Wanted: a cover for the palm of a left prosthetic hand, on the little-finger side of the thumb, that also shields the thumb's angle sensor. x runs to the thumb, y to the palm, z to the fingers, from the centre of the wrist coupling's end.

- The frame offers faces at y 6.6 with M2 threads, 4.6 mm deep, at (x -20.5, z 92) and (x -3, z 103.4).
- The back shell's rim lies at y 3 on the little-finger side, where the hand widens from x -24 at z 53 to x -35 at z 106.
- The wrist plate's top is at z 52.5. Frame and gearbox feet reach y 12.4 below z 63.
- The thumb and its drive need the space beyond x 2, up to z 108. Below z 62 the drive reaches in to x -1.2.
- The sensor fills x 12 to 23, z 110 to 115, up to y 8.1, on a mount that reaches y 8.6. A finger seat begins at z 116.6.
- The tips of the closed fingers come in to y 7: the little finger's (x -33 to -22) down to z 107.3, the ring finger's (x -15 to -4) down to z 113.7.
- Gripped objects press on the palm with up to 140 N.
- 500 a year, under a glove.

The shape is a shallow shell with a thin arm reaching over the sensor. A mould for it would be costly at 500 a year, so it is printed in PA12, which is tough enough for knocks.

The wall is 1.5 mm. The palm face falls from y 16.5 at the wrist to 9.8 at the top, so it clears the feet below and leaves room for the closing fingers above. Closed, their tips come in deeper than the face, so its top edge ends at z 106.6, 0.7 mm below the little finger's. A large radius rounds it into the little-finger side, and the edge there stops 0.2 mm from the back shell's rim. The thumb-side wall is cut away up to z 62.6, beside the thumb's drive.

The visor is 1.4 mm thick. Its inner face lies at y 8.8, 0.7 mm off the sensor, and its upper edge 0.3 mm below the finger seat; toward the little finger that edge drops to z 112.8, 0.9 mm below the ring finger's closed tip. Its end is turned back to y 4, which partly covers the sensor's outer side.

Two bosses stand on the frame, with the screw heads sunk in 4.4 mm wells over a 1.2 mm floor. Stiffness under 140 N is to be tested.

CAD program (FreeCAD, mm):

```python
"""Palm cover. Closes the palm beside and above the thumb's sweep."""

import math

import FreeCAD as App
import Part
from FreeCAD import Vector

BLOCK_TOP = 59
RIB_Y = 6.6
PALM_SCREWS = ((-20.5, 92), (-3, 103.4))
SHELL_ROWS = [(44, -24.4, 25.6, -17.6, 1, 7, 18, 13), (62, -22.6, 25, -17.8, 1, 8, 17, 13), (76, -25.8, 27.8, -19.2, 1.5, 9, 14, 12), (91, -30.4, 31.2, -20.7, 2, 9.5, 12, 12),
              (106, -35, 35, -21.9, 2.8, 8.5, 10.5, 11), (118, -37.4, 37.9, -22.6, 3.4, 8, 9.5, 10), (132, -37.6, 38.1, -23.4, 3.7, 8.5, 8.5, 8), (146, -37.6, 38.1, -23.7, 3.8, 8.8, 7.5, 6), (180, -37.4, 38, -23.7, 3.8, 8.8, 7.5, 6)]
SHELL_ULNAR_RIM = 3
PALM_ROWS = [(52.7, 16.5), (62, 16), (76, 15), (90, 12.5), (100, 10.5), (106.6, 9.8)]  # z, face of the palm
PALM_EDGE, PALM_WALL, VISOR_Y = 1.5, 1.5, (8.8, 10.2)
VISOR_END, VISOR_Z, VISOR_LIP = 29, (109.8, 116.3), 4  # over the thumb's angle sensor, and the y to which its end is turned back
VISOR = [(-19.5, 104), (PALM_EDGE, 104), (PALM_EDGE, VISOR_Z[0], 2), (VISOR_END, VISOR_Z[0]), (VISOR_END, VISOR_Z[1]), (-1, VISOR_Z[1], 2), (-4.5, 112.8, 2), (-19.5, 112.8, 2)][:7] + [(-19.5, 112.8)]
X = Vector(1, 0, 0)
Y = Vector(0, 1, 0)


def outline(points):
    """A wire through (u, v) or (u, v, corner radius)."""
    corners = []
    for a, p, b in zip([points[-1], *points[:-1]], points, [*points[1:], points[0]]):
        corner = Vector(p[0], p[1], 0)
        if len(p) > 2 and p[2]:
            r = p[2]
            u = (Vector(a[0], a[1], 0) - corner).normalize()
            v = (Vector(b[0], b[1], 0) - corner).normalize()
            half = u.getAngle(v) / 2
            reach = r / math.tan(half)
            middle = (u + v).normalize() * (r / math.sin(half) - r)
            corners.append((corner + u * reach, corner + middle, corner + v * reach))
        else:
            corners.append((corner,))
    edges = []
    for c, following in zip(corners, [*corners[1:], corners[0]]):
        if len(c) == 3:
            edges.append(Part.Arc(*c).toShape())
        edges.append(Part.LineSegment(c[-1], following[0]).toShape())
    return Part.Wire(edges)


def across(y0, z0, y1, z1, x0, x1):
    """Extrudes an oblong in (y, z) from x0 to x1."""
    return Part.makeBox(x1 - x0, y1 - y0, z1 - z0, Vector(x0, y0, z0))


def through(wire, y0, y1):
    """Extrudes an outline in (x, z) from y0 to y1."""
    place = App.Placement(Vector(0, y0, 0), App.Rotation(X, 90))
    return Part.Face(wire).transformed(place.toMatrix()).extrude(Y * (y1 - y0))


def peg(at, along, d, long):
    """A round pin."""
    return Part.makeCylinder(d / 2, long, at, along)


def fair(rows, z):
    """The row at z, eased over 8 mm to each side."""
    def straight(z):
        a, b = next(((a, b) for a, b in zip(rows, rows[1:]) if z <= b[0]), rows[-2:])
        return [p + (q - p) * (z - a[0]) / (b[0] - a[0]) for p, q in zip(a[1:], b[1:])]
    return [sum(w * v for w, v in zip((1, 2, 3, 4, 5, 4, 3, 2, 1), column)) / 25 for column in zip(*(straight(z + 2 * k) for k in range(-4, 5)))]


def palm_body(wall):
    sections = []
    for z, face in PALM_ROWS:
        side = fair(SHELL_ROWS, z)[0] - 0.3
        section = outline([(side + wall, -8), (PALM_EDGE - wall, -8), (PALM_EDGE - wall, face - wall, 3 - wall), (side + wall, face - wall, (face - 3.5) - wall)])
        sections.append(section.translated(Vector(0, 0, z)))
    return Part.makeLoft(sections, True, False, False, 8)


# the visor's last corner is rounded too
VISOR[-1] = (-19.5, 112.8, 2)

cover = palm_body(0).cut(palm_body(PALM_WALL))
for x, z in PALM_SCREWS:
    cover = cover.fuse(peg(Vector(x, RIB_Y, z), Y, 6.2, 12).common(palm_body(PALM_WALL / 2)))
cover = cover.fuse(through(outline(VISOR), *VISOR_Y))
cover = cover.fuse(across(VISOR_LIP, VISOR_Z[0], VISOR_Y[1], VISOR_Z[1], VISOR_END - PALM_WALL, VISOR_END))
cover = cover.removeSplitter()
cover = cover.cut(across(-10, 40, SHELL_ULNAR_RIM + 0.2, 120, -45, -10))
cover = cover.cut(across(-10, 40, RIB_Y + 0.6, 120, PALM_EDGE - PALM_WALL - 0.1, 10))
cover = cover.cut(across(-10, 40, RIB_Y, 120, -10, 10))
cover = cover.cut(across(0, 40, 25, BLOCK_TOP + 3.6, -2, 10))
for x, z in PALM_SCREWS:
    cover = cover.cut(peg(Vector(x, RIB_Y, z), Y, 2.3, 12))
    cover = cover.cut(peg(Vector(x, RIB_Y + 1.2, z), Y, 4.4, 12))

result = cover.removeSplitter()
Part.show(result)
```
